A pool cleaner's cover must lift off without tools for emptying the filter, and lead the filtered water to two outlets without leaks past them; 2,000 a year, in sun and chlorinated water. Heights count from its rim, which meets an underbody of 250 × 420 mm: two outlet tubes of 80 mm pass through it at y ±87 mm and a handle of 18 × 76 mm at the centre, all with 3 mm sponge rings on shoulders along an arch of 1,200 mm radius that crests at 201 mm. Four latch catches, 41 mm wide, are screwed on at x ±84, y ±198, by two screws 24 mm apart at 60 mm height; side frames close both sides up to an arch that crests at 108 mm. At x ±84 four latch brackets of the underbody, 42 mm wide, rise 25 mm above the rim in the end walls, and in the middle of the +y end a half-round tongue of 12.6 mm radius rises 10.6 mm. A rod magnet of 10 × 25 mm stands upright at x −63, y −43.5 with its lower end at 147 mm; it holds a reed switch below it shut, and with the cover off all drives stop.

The hood only lifts upward, so every wall can lean for a mould that opens the same way. One 3 mm shell in ASA does it. Only the catches' screw holes lie across the pull, and they are drilled in a jig.

Its top is arched to 1,200 mm like the shoulders below, and leaves 2.2 mm for the 3 mm sponge rings, which are squeezed by 27%. The openings clear outlets and handle by 0.5 to 0.7 mm, so the sponge seals and not the edge.

Each catch lies in a channel 42 mm wide, sunk into the end wall. Arched openings in the sides pass over the side frames, and their legs lean by 3 degrees where the mould's halves shut on each other. A half-round notch at one end lets the hood fit one way only, which keeps the magnet, in its boss under the roof, at its place.

The part in FreeCAD (millimetres):

```python
"""Hood. Its rim lies at z = 83 (SEAM_Z): take 83 off each z for the height above the rim."""

import math
import FreeCAD as App
import Part
from FreeCAD import Vector

DRAFT, FINE_DRAFT, SHUT_DRAFT = 1, 0.6, 3  # the last for edges along which a mould's halves shut on each other
WALL = 3
ROOT_R = 1
AXLE_Z = 91
SEAM_Z, END_Y, SIDE_X = 83, 210, 125
ARCH_R, LEDGE_Z, SHOULDER_R, SKIRT_EDGE = 1200, 201, 38, 7
OPENING_INSET, OPENING_END, OPENING_R = 9, 197, 36  # the arches' legs lean for the mould
BAND_FOOT, BAND_X, BAND_Y, BAND_R, BAND_Z, BAND_DRAFT = 170, 119, 188, 20, 220, 3
ROOF_FOOT, ROOF_X, ROOF_Y, ROOF_R, ROOF_Z, ROOF_DRAFT, ROOF_EDGE = 196, 113, 182, 29, 260, 6, 17
PLINTH_FOOT, PLINTH_R, PLINTH_Z, PLINTH_DRAFT, PLINTH_EDGE = 245, 48, 289, 3, 4
BOSS_Z, BOSS_R, NOTCH_R = 138, 43, 13
LATCH_X, CHANNEL_W, CHANNEL_Y, CHANNEL_KNEE, CHANNEL_LEAN = 84, 42, 198, 166, 24
KEY_MAGNET_D, KEY_MAGNET_L, KEY_MAGNET_Z, KEY_MAGNET_AT = 10, 25, 230, (-63, -43.5)  # over one end of the reed switch
TURBINE_Y = 87
OUTLET_D = 80
HANDLE_R = 38
HANDLE_W = 18
CHEEK_TOP = 108
CATCH_SCREW_X, CATCH_SCREW_Z, CATCH_HOLE = 12, 143, 3.2
BASE_Z = 40
SIDES = (1, -1)


def lean(height, angle):
    return height * math.tan(math.radians(angle))


def prism(points, along):
    return Part.Face(Part.makePolygon(points + points[:1])).extrude(along)


def mirrored(shape):
    return shape.mirror(Vector(0, 0, 0), Vector(0, 1, 0))


def pins(places, d, z0, z1, draft=FINE_DRAFT):
    """Bosses or core pins that are d across at z0 and narrow toward z1."""
    height = abs(z1 - z0)
    direction = Vector(0, 0, 1 if z1 > z0 else -1)
    return [Part.makeCone(d / 2, d / 2 - lean(height, draft), height, Vector(x, y, z0), direction) for x, y in places]


def rounded(length, width, radius, z):
    """A rectangle with rounded corners; a slot if the radius is half its length."""
    a, b = length / 2 - radius, width / 2 - radius
    if not radius:
        return Part.makePolygon([Vector(x, y, z) for x, y in ((a, b), (-a, b), (-a, -b), (a, -b), (a, b))])
    if a > 1e-6:
        turns = [(a, b, 0, 90), (-a, b, 90, 180), (-a, -b, 180, 270), (a, -b, 270, 360)]
    else:
        turns = [(0, b, 0, 180), (0, -b, 180, 360)]
    arcs = [Part.makeCircle(radius, Vector(x, y, z), Vector(0, 0, 1), start, end) for x, y, start, end in turns]
    edges = []
    for arc, following in zip(arcs, arcs[1:] + arcs[:1]):
        edges += [arc, Part.makeLine(arc.valueAt(arc.LastParameter), following.valueAt(following.FirstParameter))]
    return Part.Wire(edges)


def slab(places, length, width, radius, z0, z1, draft=FINE_DRAFT):
    """Rounded blocks or pockets of that size at z0, which narrow toward z1."""
    d = lean(abs(z1 - z0), draft)
    foot = rounded(length, width, radius, z0)
    top = rounded(length - 2 * d, width - 2 * d, radius - d if radius else 0, z1)
    block = Part.makeLoft([foot, top], True, True)
    return [block.translated(Vector(x, y, 0)) for x, y in places]


def inside_corners(part):
    """The edges in which two faces meet in a sharp inside corner."""
    corners = []
    for edge in part.Edges:
        faces = part.ancestorsOfType(edge, Part.Face)
        if len(faces) != 2:
            continue
        middle = edge.getParameterByLength(edge.Length / 2)
        normals = []
        for face in faces:
            uv = face.curveOnSurface(edge)[0].value(middle)
            normals.append(face.normalAt(uv.x, uv.y))
        a, b = normals
        # beside an inside corner, a step along one normal and against the other ends in the material
        if math.degrees(a.getAngle(b)) > 50 and part.isInside(edge.valueAt(middle) + (a - b) * 0.03, 1e-6, False):
            corners.append(edge)
    return corners


def under_arch(top, inset=0.0):
    """All that lies under the arch which the hood's ledges, roof and plinth share."""
    arch = Part.makeCylinder(ARCH_R - inset, 4 * SIDE_X, Vector(0, 0, -2 * SIDE_X))
    turn = App.Rotation(Vector(0, 1, 0), 90) * App.Rotation(Vector(0, 0, 1), 90)
    arch.Placement = App.Placement(Vector(0, 0, top - ARCH_R), turn)
    return arch


def apron_y(z):
    return END_Y - lean(z - SEAM_Z, DRAFT)


def channel_y(z):
    return CHANNEL_Y - lean(z - CATCH_SCREW_Z, FINE_DRAFT)


def skirt_outline(x, end, inset, corner, foot, draft=DRAFT):
    """The hood from the side, up to its first ledge."""
    d = math.radians(draft)
    arch_r, arch_z = ARCH_R - inset, LEDGE_Z - ARCH_R
    # the corner's arc touches both the leaning end and the arch
    reach = end * math.cos(d) + (SEAM_Z - arch_z) * math.sin(d) - corner
    turn = d + math.acos(reach / (arch_r - corner))
    y0 = (arch_r - corner) * math.cos(turn)
    z0 = arch_z + (arch_r - corner) * math.sin(turn)
    points = [(end - lean(foot - SEAM_Z, draft), foot)]
    points += [(y0 + corner * math.cos(a), z0 + corner * math.sin(a)) for a in (d, (d + turn) / 2, turn)]
    p = [Vector(x, y, z) for y, z in points]
    q = [Vector(x, -y, z) for y, z in points]
    return Part.Face(Part.Wire([
        Part.makeLine(q[0], p[0]),
        Part.makeLine(p[0], p[1]),
        Part.Arc(p[1], p[2], p[3]).toShape(),
        Part.Arc(p[3], Vector(x, 0, arch_z + arch_r), q[3]).toShape(),
        Part.Arc(q[3], q[2], q[1]).toShape(),
        Part.makeLine(q[1], q[0]),
    ]))


def channel_floor(inset, top):
    """The floor of a latch channel from the side, and all that lies outside it."""
    knee = (channel_y(CHANNEL_KNEE) - inset, CHANNEL_KNEE - lean(inset, CHANNEL_LEAN / 2))
    outline = [(channel_y(BASE_Z) - inset, BASE_Z), (END_Y + 5, BASE_Z), (END_Y + 5, top), (knee[0] - lean(top - knee[1], CHANNEL_LEAN), top), knee]
    return prism([Vector(-SIDE_X, y, z) for y, z in outline], Vector(2 * SIDE_X, 0, 0))


def channels(inset):
    top, half = LEDGE_Z - 17, CHANNEL_W / 2 + inset
    floor = channel_floor(inset, top)
    parts = []
    for x in (LATCH_X, -LATCH_X):
        outline = [Vector(x + s * (half + lean(z - SEAM_Z, FINE_DRAFT)), -END_Y - 10, z) for s, z in ((-1, 0), (1, 0), (1, ROOF_Z), (-1, ROOF_Z))]
        channel = floor.common(prism(outline, Vector(0, 2 * (END_Y + 10), 0)))
        parts += [channel, mirrored(channel)]
    return parts


def hood_body(inset):
    """The hood as a solid; with an inset, the room under it."""
    foot = SEAM_Z - 2 * inset
    skirt = skirt_outline(-SIDE_X - 5, END_Y - inset, inset, SHOULDER_R - inset, foot).extrude(Vector(2 * (SIDE_X + 5), 0, 0))
    outline = [Vector(s * (SIDE_X - inset - lean(z - SEAM_Z, FINE_DRAFT)), -END_Y - 10, z) for s, z in ((-1, 0), (1, 0), (1, ROOF_Z), (-1, ROOF_Z))]
    skirt = skirt.common(prism(outline, Vector(0, 2 * (END_Y + 10), 0))).Solids[0]
    edges = [e for e in skirt.Edges if abs(e.CenterOfMass.x) > SIDE_X - 10 and e.CenterOfMass.z > foot + 1]
    skirt = skirt.makeFillet(SKIRT_EDGE - inset, edges)
    skirt = skirt.cut(channels(inset)).Solids[0]

    front, r = Vector(0, apron_y(BOSS_Z) - inset, BOSS_Z), BOSS_R - inset
    d = math.radians(DRAFT)
    down, out = Vector(0, math.sin(d), -math.cos(d)), Vector(0, math.cos(d), math.sin(d))
    points = [front + down * a + out * b for a, b in ((0, -22), (r + 1, -22), (r, -1.5), (r - 1.5, 0), (0, 0))]
    boss = Part.Face(Part.makePolygon(points + points[:1])).revolve(front, out, 360)

    tiers = []
    for (x, y, r, z0, z1, draft, edge) in (
        (BAND_X, BAND_Y, BAND_R, BAND_FOOT, BAND_Z, BAND_DRAFT, 2),
        (ROOF_X, ROOF_Y, ROOF_R, ROOF_FOOT, ROOF_Z, ROOF_DRAFT, ROOF_EDGE),
        (PLINTH_R, TURBINE_Y + PLINTH_R, PLINTH_R, PLINTH_FOOT, PLINTH_Z, PLINTH_DRAFT, PLINTH_EDGE),
    ):
        tier = slab([(0, 0)], 2 * (x - inset), 2 * (y - inset), r - inset, z0 - inset, z1 - inset + 5, draft)[0]
        tier = tier.common(under_arch(z1, inset)).Solids[0]
        if edge > inset:
            top = max(tier.Faces, key=lambda f: f.CenterOfMass.z)
            tier = tier.makeFillet(edge - inset, top.Edges)
        tiers.append(tier)

    body = tiers[0].fuse(tiers[1:]).Solids[0]
    for level, radius in ((ROOF_Z, 4), (BAND_Z, 2)):  # blends at the feet of plinth and roof
        ledge = min([f for f in body.Faces if len(f.Wires) > 1], key=lambda f: abs(f.BoundBox.ZMax - level))
        inner = min(ledge.Wires, key=lambda w: w.Length)
        body = body.makeFillet(radius + inset * (level == ROOF_Z), inner.Edges)
    return body.fuse([skirt, boss, mirrored(boss)]).removeSplitter().Solids[0]


def between_slopes(y, z):
    """All that lies between two slopes, one at each end, on which a mould's halves shut; they pass through y at that height."""
    low, high = y + lean(z - BASE_Z, SHUT_DRAFT), y + lean(z - BASE_Z - AXLE_Z, SHUT_DRAFT)
    outline = [(-low, BASE_Z), (low, BASE_Z), (high, BASE_Z + AXLE_Z), (-high, BASE_Z + AXLE_Z)]
    return prism([Vector(-SIDE_X, a, b) for a, b in outline], Vector(2 * SIDE_X, 0, 0))


def hood_openings(reach=20):
    """The gaps for the latch brackets, the arches over the side frames, and the notch that keys the hood one way round."""
    gaps = slab([(s * LATCH_X, e * CHANNEL_Y) for s in SIDES for e in SIDES], CHANNEL_W + 1.6, 20, 0, SEAM_Z - 1, CHEEK_TOP + 0.2)
    slopes = between_slopes(CHANNEL_Y + 2, CHEEK_TOP)
    parts = [gap.common(slopes) for gap in gaps]
    for s in SIDES:
        outline = skirt_outline(s * (SIDE_X - 10), OPENING_END, OPENING_INSET, OPENING_R, BASE_Z, SHUT_DRAFT)
        parts.append(outline.extrude(Vector(s * reach, 0, 0)))
    notch = Part.makeCylinder(NOTCH_R, reach).rotated(Vector(0, 0, 0), Vector(1, 0, 0), -90)
    parts.append(notch.translated(Vector(0, END_Y - 10, SEAM_Z - 2)))
    return parts


def plinth_openings():
    """The hood lifts off over the outlets and the handle."""
    outlets = pins([(0, s * TURBINE_Y) for s in SIDES], OUTLET_D + 1.4, PLINTH_Z + 1, PLINTH_Z - 12)
    return outlets + slab([(0, 0)], HANDLE_W + 1.4, 2 * HANDLE_R + 1.4, 1, PLINTH_Z + 1, PLINTH_Z - 6)


def make_hood():
    hood = hood_body(0).cut(hood_body(WALL))
    hood = hood.fuse(pins([KEY_MAGNET_AT], KEY_MAGNET_D + 4, ROOF_Z - WALL, KEY_MAGNET_Z)).Solids[0]
    hood = hood.makeFillet(ROOT_R, inside_corners(hood))
    hood = hood.cut(hood_openings() + plinth_openings())
    hood = hood.cut(pins([KEY_MAGNET_AT], KEY_MAGNET_D + 0.6, KEY_MAGNET_Z, KEY_MAGNET_Z + KEY_MAGNET_L))
    holes = [Part.makeCylinder(CATCH_HOLE / 2, 12, Vector(x, e * CHANNEL_Y - 6, CATCH_SCREW_Z), Vector(0, 1, 0)) for x in catch_screw_xs() for e in SIDES]
    return hood.cut(holes)


def catch_screw_xs():
    return [s * LATCH_X + k * CATCH_SCREW_X for s in SIDES for k in SIDES]


result = make_hood()
Part.show(result)
```
